A polyurethane hose, 10 mm outside, brings screws to a robot's tool and crosses the back of its elbow. It must be kept there, yet slide lengthwise and turn as the wrist moves, without being nicked or worn through. The elbow offers a flat round boss, 14 mm across and 6 mm high, with one M4 thread in its centre, 6.2 mm deep. Only the hose's weight and swing load the part. 1,500 a year are needed, for indoor use.

Sliding decides the material: acetal runs dry against polyurethane and is kind to it. The part is milled from bar and tumbled to take off sharp edges.

The bore is 13 mm, which leaves the hose 3 mm of play to slide, turn and tilt. It is 20 mm long, with 1.5 mm chamfers at both mouths where the hose bends over the edge. The wall round it is 4.5 mm.

The screw stands 13 mm from the bore's axis, so that its 8 mm head recess leaves 2.5 mm of wall to the hose. The recess is 17.5 mm deep. That leaves 4.5 mm under the head, and an M4 × 10 screw then enters the boss by 5.5 mm without reaching the end of its thread. The head also lies far below the surface, where nothing can catch on it.

CAD program (OpenSCAD, mm):

```openscad
// Hose guide. The hose runs along z.

$fn = 96;
eps = 0.01;

M4_CLEARANCE = 4.5;
M4_COUNTERBORE = 8;  // across
GUIDE_R = 11;
GUIDE_LENGTH = 20;
GUIDE_BORE = 13;  // the hose slides and turns in this bore
GUIDE_LEAD = 1.5;
GUIDE_REACH = 13;  // its screw from the bore
GUIDE_BACK = 20;  // its back from the bore
GUIDE_SUNK = 17.5;  // the depth of the screw's head

// A circle that rounds the outline's corner at x, y.
module blend(x, y, radius) {
    translate([x - sign(x) * radius, y - sign(y) * radius])
        circle(radius);
}

module outline() {
    hull() {
        blend(-GUIDE_BACK, -GUIDE_R, 1);
        blend(GUIDE_R, -GUIDE_R, GUIDE_R - 1);
        blend(GUIDE_R, GUIDE_R, GUIDE_R - 1);
        blend(-GUIDE_BACK, GUIDE_R, 2);
    }
}

// Goes down from z = 0.
module bore(d, depth) {
    translate([0, 0, -depth])
        cylinder(d = d, h = depth + eps);
}

module counterbore(d, depth, sunk, across) {
    bore(d, depth);
    bore(across, sunk);
}

module lead() {
    translate([0, 0, GUIDE_LENGTH / 2 - GUIDE_LEAD - eps])
        cylinder(r1 = GUIDE_BORE / 2 - eps, r2 = GUIDE_BORE / 2 + GUIDE_LEAD + eps,
                 h = GUIDE_LEAD + 2 * eps);
}

module guide() {
    difference() {
        linear_extrude(GUIDE_LENGTH, center = true)
            outline();

        translate([0, 0, GUIDE_LENGTH / 2])
            bore(GUIDE_BORE, GUIDE_LENGTH + eps);
        lead();
        mirror([0, 0, 1])
            lead();

        translate([-GUIDE_REACH, GUIDE_R, 0])
            rotate([-90, 0, 0])
                counterbore(M4_CLEARANCE, 2 * GUIDE_R + eps, GUIDE_SUNK, M4_COUNTERBORE);
    }
}

guide();
```
